On a ball-screw slide, something has to join nut, guide and load. That is this part. Heights are from the slide's underside, lengths from the part's centre, positive away from the motor.

The screw is 16 mm across, and its axis is 50 mm high. The nut has a 28 mm body, 37 mm long, and a 10 mm flange toward the motor with six M5 screws on a 38 mm circle: three on each side, level with the axis and 45° above and below it. The guide block's top is 33 mm high; it is 32 mm wide and 58.8 mm long, with M3 threads on a 25 mm square.

Loads mount at 70.2 mm on four M4 screws on a 25 mm square and two 4 mm pins 40 mm apart, 3 mm long. A sensor flag bolts to either side, 24 mm off centre, on M4 at 45 and 55 mm high.

At the stroke's ends, neighbours stand at −46.5 and +34 mm, with flange and screw heads included. Expect 560 N along the screw, 14 N m of roll and 7 N m of pitch. 160 a year.

Nut, guide and load must stay in line, so one block of 6061-T6 is milled to hold all three. It is 65 mm long, which with flange and heads fits between the neighbours, and 48 mm wide to set the flag.

The guide block lies in a groove 2 mm deep and 32.1 mm wide. Its M3 screws go down from the top through 6 mm holes, two of which cross the nut's bore. They are therefore fitted before the nut, and their heads end below it.

Load threads and guide screws share the same 25 mm square, so the patterns are shifted 3 mm opposite ways. That leaves 1 mm of wall between a thread and a 6 mm hole.

The mounting face is two raised lands, with 0.5 mm relief elsewhere, so a plate cannot rock on its middle. The pin holes are 3.5 mm deep and stop above the bore.

The model, in OpenSCAD:

```openscad
// Slide carriage. Joins the ball nut to the ball block, which lies in a groove below; two lands along its top are the tool face.

$fn = 96;
eps = 0.01;

// By thread size
PITCH = [[2.5, 0.45], [3, 0.5], [4, 0.7], [5, 0.8], [6, 1], [8, 1.25]];
TAP_DRILL = [[2.5, 2.05], [3, 2.5], [4, 3.3], [5, 4.2], [6, 5], [8, 6.8]];
CLEARANCE = [[2.5, 2.9], [3, 3.4], [4, 4.5], [5, 5.5], [6, 6.6], [8, 9]];
DOWEL_D = 4;
DOWEL_FIT = 0.03;  // stock dowel reamers are so much under size for a press fit, and over size for a slip fit
DOWEL_SLIP = DOWEL_D + DOWEL_FIT;
DOWEL_LEAD_IN = 0.3;
LEAD_IN = 0.5;
SIDES = [-1, 1];
AXIS_Z = 50;
RAIL_SEAT_Z = 17;
SEAT_PLAY = 0.1;
SCREW_D = 16;
NUT_D = 28;
NUT_L = 37;
NUT_PCD = 38;
CARRIAGE_L = 65;
CARRIAGE_W = 48;
CARRIAGE_Z = 31;
CARRIAGE_TOP = 70.2;
CARRIAGE_R = 1;
CARRIAGE_LANDS = [4.5, 18.5];
CARRIAGE_RELIEF = 0.5;
BLOCK_X = 3;
TOOL_X = -3;
TOOL_PITCH = 25;
TOOL_DOWEL_PITCH = 40;
FLAG_Z = [45, 55];

// MGN15H ball block
BLOCK_W = 32;
BLOCK_TOP = 16;
BLOCK_BOLT_PITCH = 25;

BLOCK_SEAT_W = BLOCK_W + SEAT_PLAY;
BLOCK_SEAT_Z = RAIL_SEAT_Z + BLOCK_TOP;
BLOCK_BOLT_HEAD_D = 6;
BLOCK_BOLT_FLOOR = 2.5;

// Holes go down from a mouth at z = 0.
module hole(d, depth) {
    translate([0, 0, -depth])
        cylinder(d = d, h = depth + eps);
}

module tapped(size, depth, drill_depth) {
    hole(size, depth);
    hole(lookup(size, TAP_DRILL), drill_depth);
}

// A reamed or bored seat with its lead-in.
module seat(d, depth, lead_in) {
    hole(d, depth);
    translate([0, 0, -lead_in])
        cylinder(r1 = d / 2, r2 = d / 2 + lead_in + eps, h = lead_in + eps);
}

module four(pitch) {
    for (i = SIDES, j = SIDES)
        translate([i * pitch / 2, j * pitch / 2, 0])
            children();
}

module blank() {
    translate([0, 0, CARRIAGE_Z])
        linear_extrude(CARRIAGE_TOP - CARRIAGE_Z)
            offset(r = CARRIAGE_R)
                square([CARRIAGE_L - 2 * CARRIAGE_R, CARRIAGE_W - 2 * CARRIAGE_R], center = true);
}

// A groove along the whole length, between two widths and two heights.
module groove(y0, y1, z0, z1) {
    translate([-CARRIAGE_L / 2 - eps, y0, z0])
        cube([CARRIAGE_L + 2 * eps, y1 - y0, z1 - z0]);
}

module reliefs() {
    inner = CARRIAGE_LANDS[0];
    outer = CARRIAGE_LANDS[1];
    for (relief = [[-CARRIAGE_W / 2 - eps, -outer], [-inner, inner], [outer, CARRIAGE_W / 2 + eps]])
        groove(relief[0], relief[1], CARRIAGE_TOP - CARRIAGE_RELIEF, CARRIAGE_TOP + eps);
}

module tool_holes() {
    translate([TOOL_X, 0, CARRIAGE_TOP])
        four(TOOL_PITCH)
            tapped(4, 8, 8 + 3 * lookup(4, PITCH));
    for (side = SIDES)
        translate([TOOL_X + side * TOOL_DOWEL_PITCH / 2, 0, CARRIAGE_TOP - CARRIAGE_RELIEF])
            seat(DOWEL_SLIP, 3.5, DOWEL_LEAD_IN);
}

module block_bolts() {
    depth = CARRIAGE_TOP - BLOCK_SEAT_Z;
    translate([BLOCK_X, 0, CARRIAGE_TOP])
        four(BLOCK_BOLT_PITCH) {
            hole(BLOCK_BOLT_HEAD_D, depth - BLOCK_BOLT_FLOOR);
            hole(lookup(3, CLEARANCE), depth + eps);
        }
}

module nut_holes() {
    translate([-CARRIAGE_L / 2, 0, AXIS_Z]) {
        rotate([0, -90, 0]) {
            hole(SCREW_D + 1, CARRIAGE_L + eps);
            seat(NUT_D, NUT_L + 1, LEAD_IN);
        }
        for (a = [-45, 0, 45, 135, 180, 225])
            translate([0, NUT_PCD / 2 * cos(a), NUT_PCD / 2 * sin(a)])
                rotate([0, -90, 0])
                    tapped(5, 11.5, 13);
    }
}

module flag_taps() {
    for (side = SIDES, z = FLAG_Z)
        translate([0, side * CARRIAGE_W / 2, z])
            rotate([-side * 90, 0, 0])
                hole(4, 12);
}

difference() {
    blank();
    reliefs();
    groove(-BLOCK_SEAT_W / 2, BLOCK_SEAT_W / 2, CARRIAGE_Z - eps, BLOCK_SEAT_Z);
    tool_holes();
    block_bolts();
    nut_holes();
    flag_taps();
}
```
